Last gear and output shaft of a servo. Heights count from the gear's underside.
- Driven by a 10-tooth pinion in PA6-GF30: module 0.6, 20 degrees, shift +0.3, 11.4 mm away, from 0.3 up to 4.3; ratio 2.8.
- Bearings 6 x 10 x 2.5: the lower at 0 to 2.5, its inner ring on a fixed boss; the upper at 7.55 to 10.05, its outer ring in the case. 0.2 end play.
- Arm: 25-tooth spline, 5.9 outside, from 11.0 to 14.9, held by a 2.6 mm thread-forming screw that goes 6.8 deep.
- Position sensor: a 3.5 shaft with flats 2.4 apart comes up from below to 6.1. It must follow without play.
- Fixed stops at radii 5.3 to 9.3, from 4.4 up, end the turn 100 degrees either side of the middle. They stand evenly about the side away from the pinion; at the middle, the sensor's flats are parallel to the line from the pinion to the axis.
- Case walls 8.9 from the axis; another gear's teeth 4.1 from it, between 4.3 and 7.1.
- 0.36 N m at stall; -15 to 70 °C, humid.
- 200,000 a year.

Teeth, two bearing fits, a spline and a sensor socket must stay true to one axis, so they are one injection moulding. PBT-GF30 hardly swells in damp air, which would upset these fits, and it runs on a pinion of another plastic.

- 28 teeth give the ratio and 17.5 mm outside. The mesh carries 0.36 / 0.0084 = 43 N over 3.7 mm; I estimate 45 MPa at the roots, to be tested.
- The lower bearing's outer ring is pressed into a 9.97 mm recess. The journal for the upper one is 5.98 mm, so it slides.
- The spline's 5.4 mm core sees 16 x 0.36 / (π x 0.0054³) = 12 MPa in shear.
- The sensor's socket is 0.1 mm wider than the shaft, but four small ribs grip the flats 0.04 mm tight. They crush to fit.
- The screw's pilot hole is 2.1 mm wide and stops 1 mm above the socket.
- A tab 2.4 mm wide and 3 high, reaching to 7.2 mm radius, meets the stops.

CAD program (FreeCAD, mm):

```python
"""Output gear."""

import math
import FreeCAD as App
import Part
from FreeCAD import Vector

DRAFT = 0.5
SLIP = 0.02
BEARING_PRESS = 0.03
END_PLAY = 0.2
RELIEF, CRUSH, CRUSH_RIB_W, CRUSH_LEAD_IN = 0.1, 0.04, 0.5, 0.3
STAGES = [(0.3, 9, 51, 0.4), (0.3, 10, 50, 0.3), (0.5, 8, 28, 0.4), (0.6, 10, 28, 0.3)]
PRESSURE_ANGLE, ROOT_ROUND = 20, 0.45  # the height of the round root is in modules
STUB = (0, 0.1, 0.1, 0.1)  # moulded teeth are so many modules shorter at tip and root
BALANCE = (0, 0.05, 0, 0.1)  # modules of thickness that the pinion's teeth give to the wheel's, for equal strength
BACKLASH = 0.05  # off the wheels; with the fits it leaves the horn 1.2 degrees of play
FACES = (1, 2, 2.7, 4)  # face widths of the four wheels
OUTPUT_Z = 26.6
BEARING_BORE, BEARING_OD, BEARING_W = 6, 10, 2.5  # MR106
BEARING_SEAT = BEARING_OD - BEARING_PRESS
UPPER_BEARING_Z = 34.15
HUB_D = 6.8
HUB_TOP = UPPER_BEARING_Z - END_PLAY
SPLINE_TEETH, SPLINE_D, SPLINE_ROOT, SPLINE_Z, SPLINE_TOP = 25, 5.9, 5.4, 37.6, 41.5  # 25T servo spline
HORN_PILOT, HORN_PILOT_L = 2.1, 7.3  # for a 2.6 x 8 thread-forming horn screw
TAB_W = 2.4
TAB_R = 7.2
TAB_H = 3
HORN_ANGLE = 4
POT_SHAFT = 3.5
POT_FLATS = 2.4
POT_SOCKET_TOP = 33.2
POT_RIB_PITCH = 1.5


def lean(height):
    """What the draft takes off a wall over that height."""
    return height * math.tan(math.radians(DRAFT))


def polar(radius, degrees):
    return Vector(radius * math.cos(math.radians(degrees)), radius * math.sin(math.radians(degrees)), 0)


def polygon(points):
    return Part.Face(Part.makePolygon(points + points[:1]))


def turned(*points):
    """The (radius, z) outline, revolved about the Z axis."""
    profile = polygon([Vector(r, 0, z) for r, z in points])
    return profile.revolve(Vector(0, 0, 0), Vector(0, 0, 1), 360)


def drafted(corners, z, height):
    """The counterclockwise outline at height z, extruded up and narrowing by the draft."""
    up, floor, roof = Vector(0, 0, 1), [], []
    for k, corner in enumerate(corners):
        # Inward normals of the two sides that meet at the corner
        a = up.cross((corner - corners[k - 1]).normalize())
        b = up.cross((corners[(k + 1) % len(corners)] - corner).normalize())
        inset = (a + b) * (lean(height) / (1 + a.dot(b)))
        floor.append(corner + Vector(0, 0, z))
        roof.append(corner + inset + Vector(0, 0, z + height))
    sides = [polygon([floor[k - 1], floor[k], roof[k], roof[k - 1]]) for k in range(len(corners))]
    return Part.Solid(Part.Shell([polygon(floor), polygon(roof)] + sides))


def gear_outline(module, teeth, shift, tooth_at, stub, thinning):
    """Involute teeth with round roots, one of them pointing at tooth_at degrees."""
    alpha, pitch = math.radians(PRESSURE_ANGLE), module * teeth / 2
    base, tip, root = pitch * math.cos(alpha), pitch + module * (1 + shift - stub), pitch - module * (1.25 - shift - stub)
    thickness = module * (math.pi / 2 + 2 * shift * math.tan(alpha)) - thinning

    def half(radius):
        roll = math.acos(min(base / radius, 1))
        return math.degrees(thickness / 2 / pitch + math.tan(alpha) - alpha - math.tan(roll) + roll)

    start, step, edges = max(base, root + ROOT_ROUND * module), 360 / teeth, []
    radii = (start, 0.6 * start + 0.4 * tip, tip)
    for k in range(teeth):
        at = tooth_at + k * step
        rising = [polar(r, at - half(r)) for r in radii]
        falling = [polar(r, at + half(r)) for r in reversed(radii)]
        edges.append(Part.Arc(*rising).toShape())
        edges.append(Part.LineSegment(rising[-1], falling[0]).toShape())
        edges.append(Part.Arc(*falling).toShape())
        edges.append(Part.Arc(falling[-1], polar(root, at + step / 2), polar(start, at + step - half(start))).toShape())
    return Part.Face(Part.Wire(edges))


def wheel_outline(stage, toward, thinning=0, sunk=0):
    """That stage's wheel, with a gap toward its pinion."""
    module, _, teeth, shift = STAGES[stage]
    return gear_outline(module, teeth, -shift - sunk, toward + 180 / teeth, STUB[stage], BACKLASH - module * BALANCE[stage] + thinning)


def spline_outline(grow, tooth_at):
    step, corners = 360 / SPLINE_TEETH, []
    for k in range(SPLINE_TEETH):
        for d, part in ((SPLINE_ROOT, -0.38), (SPLINE_D, -0.14), (SPLINE_D, 0.14), (SPLINE_ROOT, 0.38)):
            corners.append(polar((d + grow) / 2, tooth_at + (k + part) * step))
    return corners


def flat_ribs(across, pitch, length):
    """Four ribs that grip two flats, from a seat's floor at z = 0 down to their lead-in."""
    crest, foot = (across - CRUSH) / 2, across / 2 + 2 * RELIEF
    ribs = []
    for y in (-pitch / 2, pitch / 2):
        for side in (-1, 1):
            outline = [(foot, 0), (crest, 0), (crest, 2 * CRUSH_LEAD_IN - length), (foot, -length)]
            profile = polygon([Vector(side * x, y - CRUSH_RIB_W / 2, z) for x, z in outline])
            ribs.append(profile.extrude(Vector(0, CRUSH_RIB_W, 0)))
    return ribs


def pot_shaft_outline(grow=0):
    r, x = (POT_SHAFT + grow) / 2, (POT_FLATS + grow) / 2
    y = math.sqrt(r**2 - x**2)
    return Part.Wire([
        Part.LineSegment(Vector(x, -y, 0), Vector(x, y, 0)).toShape(),
        Part.Arc(Vector(x, y, 0), Vector(0, r, 0), Vector(-x, y, 0)).toShape(),
        Part.LineSegment(Vector(-x, y, 0), Vector(-x, -y, 0)).toShape(),
        Part.Arc(Vector(-x, -y, 0), Vector(0, -r, 0), Vector(x, -y, 0)).toShape(),
    ])


shoulder, spline, top = (z - OUTPUT_Z for z in (HUB_TOP, SPLINE_Z, SPLINE_TOP))
journal, recess, socket = (BEARING_BORE - SLIP) / 2, BEARING_SEAT / 2, POT_SOCKET_TOP - OUTPUT_Z
gear = wheel_outline(3, -90).extrude(Vector(0, 0, FACES[3]))

# Hub, journal on which the upper bearing slides, and 25T spline
hub = turned((0, FACES[3]), (HUB_D / 2 + 0.1, FACES[3]), (HUB_D / 2, shoulder), (journal, shoulder), (journal, spline),
             (0, spline))
teeth = drafted(spline_outline(0, HORN_ANGLE), spline, top - spline)
teeth = teeth.cut(turned((SPLINE_ROOT / 2 - 0.1, top), (SPLINE_D / 2 + 0.05, top - 0.4), (SPLINE_D / 2 + 0.05, top)))
tab = Part.makeBox(TAB_W, TAB_R, TAB_H, Vector(-TAB_W / 2, 0, FACES[3]))  # stop tab
gear = gear.fuse(hub).fuse(teeth).fuse(tab).removeSplitter()

# Recess of the lower bearing, relieved over its inner ring
gear = gear.cut(turned((0, 0), (recess + 0.3, 0), (recess, 0.3), (recess, BEARING_W), (recess - 0.7, BEARING_W),
                       (recess - 0.9, BEARING_W + 0.2), (0, BEARING_W + 0.2)))

# Socket for the potentiometer with its lead-in; four ribs hold the flats without play
mouth = BEARING_W + 0.2
gear = gear.cut(Part.Face(pot_shaft_outline(RELIEF)).extrude(Vector(0, 0, socket)))
gear = gear.cut(Part.makeLoft([pot_shaft_outline(1).translated(Vector(0, 0, mouth)),
                               pot_shaft_outline().translated(Vector(0, 0, mouth + 0.5))], True))
for rib in flat_ribs(POT_FLATS, POT_RIB_PITCH, socket - mouth - 0.5):
    gear = gear.fuse(rib.translated(Vector(0, 0, socket)))

# Pilot hole of the horn screw
gear = gear.cut(Part.makeCone(HORN_PILOT / 2 - lean(HORN_PILOT_L), HORN_PILOT / 2, HORN_PILOT_L,
                              Vector(0, 0, top - HORN_PILOT_L)))
gear = gear.cut(Part.makeCone(HORN_PILOT / 2 - 0.05, HORN_PILOT / 2 + 0.3, 0.35, Vector(0, 0, top - 0.35)))

result = gear.removeSplitter()
Part.show(result)
```
